A camera head pans on top of a robot's mast, and this part is the fixed post it turns on. Heights count from the head's underside. The mast's tube, 25 mm outside and 21 inside, ends at -4 mm, and an M5 knob through its wall at -15 must hold the part, yet let it come out by hand. Two 6802 bearings (15 x 24 x 5) sit at 0 to 5 and 8 to 13. A fixed gear at 16 to 20 has a 12 mm bore with one flat and takes up to 0.8 N m. The head's 4 mm lead comes up through the middle. A knock of 50 N may strike 100 mm up. Outdoors, 40 a year.

Everything here sits on one axis, so the part is turned from aluminium 6061 bar and drilled through. The 7 mm bore gives the 4 mm lead room to twist as the head pans. Both its mouths are rounded to 0.5 mm, as sharp corners would chafe the lead each time it twists.

A plug of 20.7 mm reaches 24 mm into the tube, loose enough to draw out by hand. A 25 mm collar rests on the tube's end. The wall between plug and bore is 6.8 mm thick and tapped M5, so the knob pulls the plug against the tube.

Above the collar a 17.5 mm shoulder carries only the lower bearing's inner ring, and the head cannot rub. The 15 mm journal ends in a circlip groove at 13, which keeps the bearings down. A knock makes 50 x 0.1 = 5 N m at the journal's foot, or 16 MPa.

The top is 12 mm across with a flat 1 mm deep that stops the gear from turning. It leaves 1.5 mm of wall over the bore, enough for 0.8 N m.

The model, in CadQuery:

```python
"""Head pivot."""

import cadquery as cq

INNER_D = 25
INNER_WALL = 2
INNER_Z = (375, 694)
UPPER_KNOB_Z = 683
HEAD_Z = 698
HEAD_BEARINGS = (0, 8)
PAN_GEAR_Z = (16, 20)
PAN_GEAR_BORE = 12
PAN_LEAD_D = 7
BEARING = {"688": (8, 16, 5), "6001": (12, 28, 8), "6002": (15, 32, 9), "6802": (15, 24, 5), "6804": (20, 32, 7), "6805": (25, 37, 7), "6812": (60, 78, 10), "6902": (15, 28, 7)}
CIRCLIP = {8: (7.6, 0.8, 0.9), 10: (9.6, 1, 1.3), 15: (14.3, 1, 1.3), 20: (19, 1.2, 1.3), 25: (23.9, 1.2, 1.3)}  # DIN 471: groove, thickness, groove width


def clip_groove(shaft, z):
    """Profile corners of a DIN 471 groove whose near flank lies at z."""
    groove, _, width = CIRCLIP[shaft]
    return [(shaft, z), (groove, z), (groove, z + width), (shaft, z + width)]


foot, plug, (step, top) = INNER_Z[1] - HEAD_Z, INNER_D - 2 * INNER_WALL - 0.3, PAN_GEAR_Z

# (diameter, z)
profile = [
    (PAN_LEAD_D, -28),
    (plug - 2, -28),
    (plug, -27),
    (plug, foot),
    (INNER_D, foot),
    (INNER_D, -1),
    (17.5, -1),
    (17.5, 0),
    (15, 0),
    *clip_groove(15, HEAD_BEARINGS[1] + BEARING["6802"][2]),
    (15, step),
    (PAN_GEAR_BORE, step),
    (PAN_GEAR_BORE, top - 0.4),
    (PAN_GEAR_BORE - 0.8, top),
    (PAN_LEAD_D, top),
]

part = (
    cq.Workplane("XZ")
    .polyline([(d / 2, z) for d, z in profile])
    .close()
    .revolve(360, (0, 0), (0, 1))
    .edges(cq.selectors.RadiusNthSelector(0))
    .fillet(0.5)  # the lead twists over both mouths of the bore
)

# the pan gear's flat
flat_x = PAN_GEAR_BORE / 2 - 1
part = part.cut(
    cq.Workplane("XY")
    .box(10 - flat_x, 20, top - step, centered=(False, True, False))
    .translate((flat_x, 0, step))
)

# the upper knob's hole, from one side into the bore
part = part.cut(
    cq.Workplane("XZ")
    .center(0, UPPER_KNOB_Z - HEAD_Z)
    .circle(5 / 2)
    .extrude(-INNER_D / 2)
)

result = part
```
